The first gear of a micro servo sits on the motor's shaft and drives a moulded wheel. From the motor's front face the 0.8 mm shaft stands out 3.0 mm, with a straight knurl 0.86 mm over its crests from 1.2 to 2.7 mm; a boss round the shaft is 0.7 mm high. The wheel, 5.6 mm away, has 47 teeth of module 0.2 at 20°, shifted inward by half a module, and lies between 1.35 and 2.25 mm. The motor gives 0.9 mN m at stall and turns at up to 26,000 rpm, and its shaft gets hot. We need 300,000 a year.

Centre distance and module leave 2 x 5.6 / 0.2 - 47 = 9 teeth. They are shifted outward by half a module to suit the wheel, which also thickens their roots.

Load is no problem: 0.9 mN m at a 0.9 mm radius is 1 N. Grip is. Between the 0.8 mm bore and the tooth roots only 0.35 mm of material is left, and a plastic pinion that thin would relax on a hot shaft. Brass lets the knurl bite by 0.03 mm a side and keeps hold.

The teeth are drawn, not hobbed: pinion wire is faced, drilled and parted on a lathe. The length is 2 mm, enough to cover the whole knurl and overlap the wheel on both sides. A 0.2 mm chamfer at the lower mouth starts it on the shaft.

CAD program (FreeCAD, mm):

```python
"""Motor pinion. The origin is on its lower end, 1 mm above the motor's front face; +z runs to the shaft's tip."""

import math
import FreeCAD as App
import Part
from FreeCAD import Vector

LEAD_IN, FINE_LEAD_IN = 0.3, 0.2  # at the mouths of seats; the fine one where a bearing is short
STAGES = [(0.2, 9, 47, 20, 0.5), (0.25, 9, 39, 20, 0.5), (0.3, 9, 31, 25, 0.35), (0.4, 7, 23, 25, 0.3)]
PINION_ADDENDUM = 0.9
PINION_DEDENDUM = 1.27
THINNING = 0.02  # of each tooth, for backlash
MOTOR_PINION_L = 2
MOTOR_SHAFT_D = 0.8


def polar(radius, degrees):
    return Vector(radius * math.cos(math.radians(degrees)), radius * math.sin(math.radians(degrees)), 0)


def spline(points):
    curve = Part.BSplineCurve()
    curve.interpolate(points)
    return curve.toShape()


def lead_in(d, size=LEAD_IN):
    """The chamfer at the lower mouth of a bore."""
    return Part.makeCone(d / 2 + size, d / 2 - 0.05, size + 0.05)


def involute_gear(module, teeth, pressure_angle, shift, addendum, dedendum, first_tooth):
    """Outline of a spur gear with fully rounded roots, its first tooth at that angle."""
    pressure = math.radians(pressure_angle)
    pitch_r = module * teeth / 2
    base_r = pitch_r * math.cos(pressure)
    tip_r, root_r = pitch_r + module * (addendum + shift), pitch_r - module * (dedendum - shift)
    thickness = module * (math.pi / 2 + 2 * shift * math.tan(pressure)) - THINNING
    at_base = thickness / (2 * pitch_r) + math.tan(pressure) - pressure
    gap = math.pi / teeth - at_base
    # The root's arc is tangent to the involute; where it lies deeper, the flank runs on radially to meet it.
    root_under = lambda roll: base_r * ((1 - math.sin(gap + roll)) / math.cos(gap + roll) + roll)
    first_roll = min((k / 1000 for k in range(500)), key=lambda roll: abs(root_under(roll) - root_r))
    last_roll = math.sqrt((tip_r / base_r) ** 2 - 1)
    rolls = [math.sqrt(first_roll**2 + (last_roll**2 - first_roll**2) * k / 6) for k in range(7)]
    flank = [(base_r * math.hypot(1, roll), math.degrees(at_base - roll + math.atan(roll))) for roll in rolls]
    foot_r, foot_angle = flank[0]
    radial_r = root_r * math.cos(gap) / (1 - math.sin(gap))
    radial = radial_r < base_r - module / 20
    step = 360 / teeth
    edges = []
    for k in range(teeth):
        middle = first_tooth + k * step
        rising = [polar(r, middle - a) for r, a in flank]
        falling = [polar(r, middle + a) for r, a in reversed(flank)]
        foot, next_foot = (polar(radial_r if radial else foot_r, middle + a) for a in (foot_angle, step - foot_angle))
        edges.append(spline(rising))
        edges.append(Part.Arc(rising[-1], polar(tip_r, middle), falling[0]).toShape())
        edges.append(spline(falling))
        if radial:
            edges.append(Part.LineSegment(falling[-1], foot).toShape())
        edges.append(Part.Arc(foot, polar(root_r, middle + step / 2), next_foot).toShape())
        if radial:
            edges.append(Part.LineSegment(next_foot, polar(base_r, middle + step - foot_angle)).toShape())
    return Part.Face(Part.Wire(edges))


def pinion_outline(stage):
    """A tooth points along +x."""
    module, teeth, _, pressure_angle, shift = STAGES[stage]
    return involute_gear(module, teeth, pressure_angle, shift, PINION_ADDENDUM, PINION_DEDENDUM, 0)


pinion = pinion_outline(0).extrude(Vector(0, 0, MOTOR_PINION_L))
pinion = pinion.cut(Part.makeCylinder(MOTOR_SHAFT_D / 2, MOTOR_PINION_L))
pinion = pinion.cut(lead_in(MOTOR_SHAFT_D, FINE_LEAD_IN))

result = pinion
Part.show(result)
```
